The main switch of a small field robot needs an enclosure on the robot's wooden floor, to keep fingers and dust away from its contacts.

The switch is a snap-in rocker for a 19.4 x 13.2 mm opening in a 2 mm panel. Its contacts reach 17 mm below the panel's upper face, and its longer side should lie fore and aft. Four leads, 1.6 mm thick, leave toward the rear in a row 8.8 mm wide, close to the floor.

Taking the switch's centre as datum, the 9 mm thick floor has two 3.4 mm holes: 27 mm forward and 22 mm left, and 27 mm back and 22 mm right. Screws come up through them from below. Neighbouring equipment leaves 80 x 80 mm round the centre.

A firm press is 30 N. Make one a year, for dry weather.

Screws from below and a switch from above suggest a box with no lid: closed on top, open toward the floor, which then closes it.

It measures 64 x 54 x 26 mm, just enough to enclose the two screw positions. The height leaves 9 mm under the contacts for the leads to bend. Walls and top are 2 mm, which is also the panel thickness that the switch snaps into.

Two 8 mm square columns stand in opposite corners. Each has a 2.3 mm pilot hole, 12 mm deep, for a 2.9 mm tapping screw, so no nuts are needed inside. A door in the rear wall, 11 mm wide and 12 mm high, lets the wired switch's leads out as the box is lowered. The four leads fill only about 8 of the door's 132 mm², so left open it would let dust in to the contacts. A block of soft foam, 13 x 14 mm and 10 mm thick, is therefore slit for the leads and pressed into the door round them. It is 2 mm over the door's size each way, so it grips the wall and closes the gaps.

A 30 N press on the 50 mm span, beside the opening, stresses the top to about 14 MPa, well within PETG's strength. The box is printed on its top, so walls and columns rise from a flat plate and need no support.

The part in OpenSCAD (millimetres):

```openscad
// Switch box.

$fn = 96;

PILOT = 2.3;
BOX_WALL = 2;
BOX_SCREW_IN = 5;
SWITCH_BOX = [64, 54, 26];
SWITCH_HOLE = [19.4, 13.2];
SIDES = [-1, 1];
eps = 0.01;

function box_screws(size) =
    [for (s = SIDES) [s * (size[0] / 2 - BOX_SCREW_IN), s * (size[1] / 2 - BOX_SCREW_IN)]];

module rounded_rectangle(length, width, r) {
    offset(r = r)
        square([length - 2 * r, width - 2 * r], center = true);
}

// Open below, with two screw columns and a door for the wires.
module switch_box(size, opening, door_side, lid = BOX_WALL) {
    length = size[0];
    width = size[1];
    height = size[2];

    difference() {
        linear_extrude(height)
            rounded_rectangle(length, width, 3);

        translate([0, 0, -eps])
            linear_extrude(height - lid + eps)
                difference() {
                    rounded_rectangle(length - 2 * BOX_WALL, width - 2 * BOX_WALL, 1);
                    for (p = box_screws(size))
                        translate(p)
                            square(8, center = true);
                }

        for (p = box_screws(size))
            translate([p[0], p[1], -eps])
                cylinder(d = PILOT, h = 12 + eps);

        // the door, closed round the wires by a block of soft foam
        translate([door_side * length / 2, 0, -eps])
            linear_extrude(12 + eps)
                square([2 * BOX_WALL + 1, 11], center = true);

        translate([0, 0, -eps])
            linear_extrude(height + 2 * eps)
                square(opening, center = true);
    }
}

switch_box(SWITCH_BOX, SWITCH_HOLE, -1);
```
